The wall and roof of the bay that a round robot backs into; everything the dock exchanges with the robot passes through it. Datum: floor under the middle of the dock's back; y rearward, z up, mm.

- The robot is ⌀350 about y −261, leaning 5.5°, and must arrive centred.
- The wall's front face is at y −84. Through it pass: contacts ⌀7 at x ±22, z 82.8; refill nozzle ⌀8 at x 0, z 70.9; wash jets ⌀6 at x ±28, z 49; drain hose at x −4, z 49; probe ⌀4 at x 5, z 45; beacon 44 × 15 at z 114; warm air behind each pad at z 46.
- Air ports for ⌀30 rubber sleeves: x 112, z 71.2 and x −70, z 72.6. Ducts with ⌀29 spigots plug in behind.
- It stands on a base at z 38.4, screwed at x ±16, z 47, and hangs from a frame at x ±52, z 170, y −117.
- The dock's shell frames its mouth, with 0.5 mm free all round. The sides end behind the shell's edge, whose back is at y −162. The roof lies in an opening that reaches forward to y −250, 318 wide at y −179 and 308 at the front, with 55 mm corners.
- Splashed with warm water.
- 300,000 a year.

Nearly all the openings point fore and aft, so the mould opens that way and forms them without slides. Slides are needed only in front of the screw lugs. ABS stands the warm splashes, and the wall is 3 mm thick.

Wall, sides and roof are one piece, with 70 mm corners at the back that leave room for the robot's round tail. So no seam lets splashes through. They could still get behind it in two places: the lower edge rises rearward for the mould's draft and leaves 0.7 mm above the base under the back wall, and the 5 mm drain hose leaves 1.5 mm all round in its 8 mm hole. Silicone sealant closes both. The dryer's duct, welded on behind, hangs 1.2 mm above the base and bars the way to the lower edge, so a 2 mm bead is laid on the base, along the line of the wall, before the bay is set down on it. The hose is sealed from behind, before the dock's back goes on.

Two ribs at z 98, one at each side, are cut to the robot's round with 0.5 mm of play. They centre it as contacts and nozzle meet.

Each air port is a tube through the wall. It stands forward to carry its rubber sleeve, and has a 29 mm seat behind for the duct. Six slots, three behind each pad, let the drying air through.

The two screws at the base are 9.5 mm long, but the base's tab takes 2.5 mm and boss and wall 6.5 mm. Through a plain wall their sharp points would stand 0.5 mm out of the front, where a hand wipes the bay. So the wall has a rounded cap over each point, 6.2 mm across and 3 mm high. The screw's hole ends in it, 1 mm beyond the point and behind 1.5 mm of ABS, so it lets no splashes through either. The caps reach up to z 50, 7 mm below the robot's tail.

CAD program (build123d, mm):

```python
"""Bay liner."""

from math import acos, atan2, cos, degrees, hypot, radians, sin, sqrt, tan
from build123d import *

DRAFT, FREE_DRAFT = 0.5, 1  # on every wall along the pull; on hidden round walls, which have room for more
SHUT_OFF = 4  # the lean of edges along which cavity and core shut on each other
SHUT_LEAN = tan(radians(SHUT_OFF))
DOCK_COVE = 1.5
ADD, CUT, KEEP = Mode.ADD, Mode.SUBTRACT, Mode.INTERSECT
PLANES = {"z": (Plane.XY, 1), "x": (Plane.YZ, 1), "y": (Plane.XZ, -1)}  # outlines lie in (x, y), (y, z), (x, z)


def polar(radius, angle, centre=(0, 0)):
    return centre[0] + radius * cos(radians(angle)), centre[1] + radius * sin(radians(angle))


def bearing(a, b):
    return degrees(atan2(b[1] - a[1], b[0] - a[0]))


def paired(*places):
    return [(side * x, *rest) for x, *rest in places for side in (1, -1)]


def mitre(before, after, by):
    """The shift of a corner whose two sides, with these normals, move out by so much."""
    return polar(by / cos(radians((after - before + 180) % 360 - 180) / 2), before + ((after - before + 180) % 360 - 180) / 2)


def hull(*circles):
    """An outline: a belt laid anticlockwise round circles (place, radius); a negative radius is a hollow."""
    return tuple((*place, radius) for place, radius in circles)


def outline(*corners, r=0):
    """An outline through corners (x, y) or (x, y, radius), anticlockwise."""
    circles = []
    for before, corner, after in zip(corners[-1:] + corners[:-1], corners, corners[1:] + corners[:1]):
        a, b = bearing(before, corner) - 90, bearing(corner, after) - 90
        radius = (corner[2] if len(corner) > 2 else r) * (1 if (b - a) % 360 < 180 else -1)
        dx, dy = mitre(a, b, -radius)
        circles.append((corner[0] + dx, corner[1] + dy, radius))
    return tuple(circles)


def symmetric(*corners, r=0):
    """An outline from its half at +x, listed from -y to +y."""
    return outline(*corners, *((-x, *rest) for x, *rest in reversed(corners) if x), r=r)


def rect(x0, x1, y0, y1, r=0):
    (x0, x1), (y0, y1) = sorted((x0, x1)), sorted((y0, y1))
    return outline((x0, y0), (x1, y0), (x1, y1), (x0, y1), r=r)


def tile(place, width, height, r=0, turn=0):
    corners = [(width / 2 * i, height / 2 * j) for i, j in ((-1, -1), (1, -1), (1, 1), (-1, 1))]
    return outline(*(polar(hypot(*c), bearing((0, 0), c) + turn, place) for c in corners), r=r)


def disc(place, d):
    return hull((place, d / 2))


def discs(places, d):
    return [disc(place, d) for place in places]


def profile(shape, grow=0):
    """The sketch of an outline, grown or shrunk all round."""
    if len(shape) == 1:
        return Face(Wire.make_circle(shape[0][2] + grow, Plane((*shape[0][:2], 0))))
    normals = [bearing(a, b) - degrees(acos((a[2] - b[2]) / hypot(b[0] - a[0], b[1] - a[1]))) for a, b in zip(shape, shape[1:] + shape[:1])]
    corners = []
    for (x, y, r), before, after in zip(shape, normals[-1:] + normals[:-1], normals):
        radius = max(r + grow, 0.2) if r > 0 else min(r + grow, -0.2) if r < 0 else 0
        dx, dy = mitre(before, after, r + grow - radius) if radius != r + grow else (0, 0)
        sweep = (after - before) % 360 if r > 0 else -((before - after) % 360)
        corners.append([polar(radius, before + sweep * k, (x + dx, y + dy)) for k in ((0, 0.5, 1) if r else (0,))])
    edges = []
    for corner, following in zip(corners, corners[1:] + corners[:1]):
        edges += [Edge.make_three_point_arc(*corner)] if len(corner) == 3 else []
        edges.append(Edge.make_line(corner[-1], following[0]))
    return Face(Wire(edges))


def block(shape, start, end, grow=0, draft=DRAFT, along="z", edge=0):
    """An outline extruded from start to end. It narrows by its draft, and its far edge may be rounded."""
    plane, sign = PLANES[along]
    near, shrink = profile(shape, grow).moved(Pos(0, 0, sign * start)), abs(end - start) * tan(radians(draft))
    way = 1 if sign * end > sign * start else -1
    if not draft:
        solid = Solid.extrude(near, (0, 0, sign * (end - start)))
    elif len(shape) == 1:
        radius = shape[0][2] + grow
        solid = Solid.make_cone(radius, radius - shrink, abs(end - start), Plane((*shape[0][:2], sign * start), z_dir=(0, 0, way)))
    else:
        solid = Solid.make_loft([near.outer_wire(), profile(shape, grow - shrink).moved(Pos(0, 0, sign * end)).outer_wire()], ruled=True)
    if edge:
        solid = solid.fillet(edge, solid.faces().sort_by(Axis.Z)[-(way > 0)].edges())
    return solid.moved(plane.location)


def pad(shapes, start, end, mode=ADD, **how):
    """Adds one outline, or a list of them, to the part that is being built."""
    add([block(shape, start, end, **how) for shape in (shapes if isinstance(shapes, list) else [shapes])], mode=mode)


def pocket(shapes, mouth, floor, **how):
    pad(shapes, mouth, floor, CUT, **how)


def bore(places, d, mouth, floor, along="z"):
    """Plain round holes, without draft."""
    pocket(discs(places, d), mouth, floor, draft=0, along=along)


def inside_corners(part, level=None, along="z"):
    """The edges along which two faces meet in a hollow corner: all of them, or those on one level."""
    sides = {}
    for face in part.faces():
        for edge in face.edges():
            if level is None or all(abs(tuple(edge @ k)["xyz".index(along)] - level) < 0.01 for k in (0, 0.5)):
                sides.setdefault(edge, []).append((face.normal_at(edge @ 0.5), edge % 0.5))
    return ShapeList(edge for edge, ((normal, tangent), *others) in sides.items() if others and normal.cross(others[0][0]).dot(tangent) < -0.5)


def turned(*corners, at=(0, 0)):
    """A half section (radius, z) revolved about an upright axis."""
    section = Face(Wire.make_polygon([(0, r, z) for r, z in corners]))
    return Solid.revolve(section, 360, Axis.Z).moved(Pos(*at))


def standing(section, places, along="z"):
    """Copies of a turned half section (radius, level) at places."""
    plane, sign = PLANES[along]
    return [turned(*((r, sign * level) for r, level in section), at=place).moved(plane.location) for place in places]


def pilot_holes(places, mouth, floor, screw, along="z"):
    radius, lead, taper = PILOT[screw] / 2, 0.45 if floor > mouth else -0.45, abs(floor - mouth) / 2 * tan(radians(DRAFT))
    return standing([(0, mouth), (radius + taper + 0.35, mouth), (radius + taper, mouth + lead), (radius - taper, floor), (0, floor)], places, along)


def pilots(places, mouth, floor, screw, along="z"):
    add(pilot_holes(places, mouth, floor, screw, along), mode=CUT)


LARGE, SMALL = 2.9, 2.2  # thread-forming screws
PILOT = {LARGE: 2.3, SMALL: 1.75}
BOSS, CLEAR = {LARGE: 6.2, SMALL: 4.8}, {LARGE: 3.2, SMALL: 2.5}
R = 175
BAND_LOW = 20.5
BAND_TOP = 81.5
BEZEL_Z = 50.5
EMPTY_X, EMPTY_Z, EXHAUST_X = 112, 36, -70  # the ports in the robot's rear wall, measured on the robot
CONTACT_X = 22
CONTACT_Z = 46
INLET_Z = 34


def band(inset):
    """The robot's round body, so far inside its skin; the wall's inside has more draft than its outside."""
    draft = FREE_DRAFT if inset > 2 else DRAFT
    radius = R - inset - (BEZEL_Z - BAND_LOW) * tan(radians(DRAFT))
    return block(disc((0, 0), 2 * radius), BAND_LOW - 5, BAND_TOP + 5, grow=(BEZEL_Z - BAND_LOW + 5) * tan(radians(draft)), draft=draft)


CONTACT_FACE = sqrt(R**2 - CONTACT_X**2) - 0.4
DOCK_W = 340
DOCK_D = 456.7
TOWER_D = 260
TOWER_R = 65
SEAM_Y = -68
SKIN = 3
LINER_ROOM = 0.5
BAY_Y = -165
BAY_H = 159
BAY_RETURN = 10
BAY_BACK = -84
BEACON_Z = 114
RAMP_ANGLE = 5.5
RAMP_LIP = 1.6
BANK = 38.4
PARKED_Y = -261
BULKHEAD = -120
LINER_SCREWS, BASE_SCREWS = paired((52, 170)), paired((16, 47))
PORT_D = 30
PORT_BORE = 29
PORT_FRONTS = (-112, -94)
PORT_END = -76


def ramp_z(y):
    return RAMP_LIP + (y + DOCK_D) * tan(radians(RAMP_ANGLE))


ROBOT = Pos(0, PARKED_Y, ramp_z(PARKED_Y)) * Rot(RAMP_ANGLE, 0, 0)


def at(*place):
    """Where a place on the robot lies when it is docked."""
    return list((ROBOT * Pos(*place)).position)


LEAN = tan(radians(DRAFT + 0.01))
KNEE_Y = BAY_Y - 14
BAY_KNEE = (DOCK_W / 2 + (KNEE_Y - SEAM_Y) * LEAN, KNEE_Y)  # ahead of it the rim round the bay's roof leans inward
BAY_RIM = symmetric((BAY_KNEE[0] - (TOWER_D + KNEE_Y) * SHUT_LEAN, -TOWER_D, TOWER_R), BAY_KNEE, (DOCK_W / 2 - SEAM_Y * LEAN, 0))
DUST_MOUTH = (EMPTY_X, at(EMPTY_X, sqrt(R**2 - EMPTY_X**2), EMPTY_Z + 2)[2])
AIR_MOUTH = (EXHAUST_X, at(EXHAUST_X, sqrt(R**2 - EXHAUST_X**2), 37)[2])
DOCK_CONTACT_Z, NOZZLE_Z, BEACON = at(0, CONTACT_FACE, CONTACT_Z)[2], at(0, R - 2, INLET_Z)[2], tile((0, BEACON_Z), 44, 15, 4)


def across(shape, grow=0):
    return block(shape, -200, 200, grow=grow, draft=0, along="x")


JET_X = 28
JET_Z = 49
LINER = symmetric((158.6, -300), (156.7, BAY_BACK, 70))
DRYER_OUTLETS = paired(*((44.5 + 14.5 * k, 46) for k in range(3)))  # behind each pad, whose lifted underside lies at this level
DRAIN_HOLE = (-4, JET_Z)
WASH_JETS = paired((JET_X, JET_Z))
PROBE = (5, 45)
GUIDE_Z, GUIDE_FRONT, GUIDE_PLAY = 98, -158, 0.4
BACK = BULKHEAD + SKIN
GUIDE_RIB, GUIDE_LAND, GUIDE_PLAY, GUIDE_LEAD, DIVIDER_H = 2, 16, 0.5, 25, 40

behind, roof, mouth_y = BAY_BACK + SKIN, BAY_H + SKIN, BAY_Y + SKIN + LINER_ROOM
under_roof = across(outline((-280, 0), (-60, 0), (-60, BAY_H - 1), (-280, BAY_H + 1)))
with BuildPart() as liner:
    pad(LINER, 0, 170, grow=SKIN, draft=0)
    add(across(outline((-270, roof + 0.9), (-270, BAY_H - 4), (BAY_Y - 12, BAY_H - 5), (mouth_y, BAY_H - 20), (mouth_y, BANK),
                       (-70, BANK + 0.85), (-70, roof - 0.9))), mode=KEEP)  # a bead of silicone on the base closes the gap under the lower edge
    add((block(LINER, 0, 170, draft=0) + block(rect(-200, 200, -280, KNEE_Y), 0, 170, draft=0)) & under_roof, mode=CUT)
    fillet(inside_corners(liner.part).filter_by(lambda edge: edge.center().Y > KNEE_Y + 1), DOCK_COVE)
    add(block(rect(-200, 200, -280, mouth_y), 0, 170, draft=0) - block(BAY_RIM, 0, 170, grow=-BAY_RETURN - LINER_ROOM, draft=0), mode=CUT)
    for mouth, front in zip((DUST_MOUTH, AIR_MOUTH), PORT_FRONTS):
        pad(disc(mouth, PORT_D), BAY_BACK + 1, front, along="y")
        add(block(disc(mouth, PORT_D + 3.6), PORT_END, -110, along="y", draft=-DRAFT) - block(LINER, 0, 170, grow=1, draft=0))
        pocket(disc(mouth, PORT_D - 3.6), front, PORT_END, along="y")
        pocket(disc(mouth, PORT_BORE), PORT_END, PORT_END - 6, along="y")
    pocket(BEACON, behind, BAY_BACK, along="y")
    bore(paired((CONTACT_X, DOCK_CONTACT_Z)), 7.1, BAY_BACK, behind, "y")
    bore([(0, NOZZLE_Z), DRAIN_HOLE], 8, BAY_BACK, behind, "y")  # the drain hose is sealed in its hole with silicone
    bore(WASH_JETS, 6, BAY_BACK, behind, "y")
    bore([PROBE], 4.1, BAY_BACK, behind, "y")
    pocket([tile(p, 12.5, 7.6, 1) for p in DRYER_OUTLETS], BAY_BACK - 1, behind, along="y")
    pad([tile((x, 153.1), 20, 1.4) for x in (-30, 20)], behind, behind + 1.5, along="y")  # locate the dryer's duct for welding
    guides = [block(tile((x, GUIDE_Z), 56, 3.2), BAY_BACK, GUIDE_FRONT, along="y") for x, in paired((132,))]  # they lead the robot's round onto contacts and nozzle
    add([(guide & block(LINER, 0, 170, grow=1, draft=0)) - band(-GUIDE_PLAY).moved(ROBOT) for guide in guides])
    pad(discs(BASE_SCREWS, BOSS[LARGE]), BAY_BACK + 2, BAY_BACK + 6.5, along="y")
    pad(discs(BASE_SCREWS, BOSS[LARGE]), BAY_BACK + 1, BAY_BACK - 3, along="y", edge=1)  # caps over the screws' points, which reach 0.5 out of the wall
    pilots(BASE_SCREWS, BAY_BACK + 6.5, BAY_BACK - 1.5, LARGE, "y")
    pad([rect(x - 7, x + 7, BAY_H + 1, z + 6, 2) for x, z in LINER_SCREWS], BACK, BACK + 2.5, along="y")
    bore(LINER_SCREWS, CLEAR[LARGE], BACK, BACK + 3, "y")

result = liner.part
```
